The spray tank of an agricultural drone is a hollow HDPE moulding with a 3 mm wall. Its filler boss is 104 mm across, flat out to 92 mm, with a 78 mm hole. It needs a threaded neck that becomes one leak-tight piece with it. From the boss's face: the cap has an internal thread of 104 mm with 4 mm pitch, its skirt comes down to the face, and its roof is 21.6 mm up, lined with a 2 mm rubber gasket of 86 mm bore. A strainer basket hangs inside; its rim is 89 mm across and 1.5 mm thick, its body 71 mm below that. The cap is opened by gloved hands at every refill, and pesticides stay in contact with everything. Sixty tanks a year.

HDPE is the choice because it must fuse with an HDPE tank, and it resists the same chemicals. The part is fully round, so it is turned from tube. That gives a clean thread without a mould, and a round part can be spin-welded to the boss.

Below the face a 3 mm long spigot of 77.8 mm centres the neck in the 78 mm hole. The shoulder above it is the weld face, and meets the boss's flat over a ring 7 mm wide.

The neck stands 20 mm high. The cap's roof at 21.6 mm then squeezes the 2 mm gasket to 1.6. The top has a sealing land 5.5 mm wide inside its 1.5 mm chamfer.

The bore is 90 mm down to a step 4 mm above the face, then 72 mm. The basket's rim drops in with 0.5 mm of play and rests on the step, well below the gasket. The wall under the thread is 7 mm thick before threading, so it stays round when the cap is tightened.

The part in FreeCAD (millimetres):

```python
"""Filler neck."""

import FreeCAD as App
import Part
from FreeCAD import Vector

TANK_WALL = 3
FILLER_D = 104
FILLER_H = 20
FILLER_BORE = 78


def turned(profile):
    """Revolves (radius, place along the axis) corners."""
    points = [Vector(r, 0, s) for r, s in profile]
    section = Part.Face(Part.makePolygon(points + points[:1]))
    return section.revolve(Vector(0, 0, 0), Vector(0, 0, 1), 360)


FILLER_OUTSIDE = [(FILLER_D / 2 - 1.5, FILLER_H), (FILLER_D / 2, FILLER_H - 1.5), (FILLER_D / 2, 0)]
BASKET_SEAT = 4
FILLER_INSIDE = [(45, FILLER_H), (45, BASKET_SEAT), (FILLER_BORE / 2 - 3, BASKET_SEAT), (FILLER_BORE / 2 - 3, -TANK_WALL)]


def weld_spigot(hole):
    return [(hole / 2 - 0.6, -TANK_WALL), (hole / 2 - 0.1, 0.5 - TANK_WALL), (hole / 2 - 0.1, 0)]


piece = turned(FILLER_OUTSIDE + weld_spigot(FILLER_BORE)[::-1] + FILLER_INSIDE[::-1])

result = piece
Part.show(result)
```
